A drone's flight controller, 50 x 46 x 16 mm and 65 g, rides on a soft pad of 48 x 44 x 3 mm, and this part carries the pad above the power board. Measured from the pad's centre, four M3 posts stand at (±30, ±17) mm; six power plugs around them must still lift out, so the part stays within a circle of 100 mm. The two-bladed rotors turn at up to 4,800 rpm and shake the frame at 160 Hz, which the support must not amplify; 100 are needed a year, for damp air under a canopy.

The controller's gyroscopes set the thickness. Taken as a beam across the 60 mm between posts, with 65 g in the middle, a 2 mm aluminium plate of this width has its resonance near 450 Hz, well above the rotors' 160 Hz. At 1 mm it would drop to about 160 Hz, right on the beat of the blades.

The plate is 72 x 52 mm. Its corners, rounded to 6 mm, reach 42 mm from the centre, so the plugs have 8 mm of the allowed circle to spare. The screw heads sit 3 mm clear of the pad's edge.

Nothing is bent or threaded: the outline and four 3.4 mm holes come off the laser in one cut, and tumbling and anodising finish it. At about 20 g there is little to gain from lightening holes.

CAD program (CadQuery, mm):

```python
"""Carrier plate."""

import cadquery as cq

PLATE_T = 2
CLEAR = {2.5: 2.9, 3: 3.4, 4: 4.5, 5: 5.5}  # ISO 273 medium clearance holes
BOARD_POSTS = [(x, y) for x in (-30, 30) for y in (-17, 17)]
CARRIER_SIZE = (72, 52)


plate = (
    cq.Workplane("XY")
    .rect(*CARRIER_SIZE)
    .extrude(PLATE_T)
    .edges("|Z")
    .fillet(6)
    .faces(">Z")
    .workplane(origin=(0, 0, PLATE_T))
    .pushPoints(BOARD_POSTS)
    .hole(CLEAR[3])
)

result = plate
```
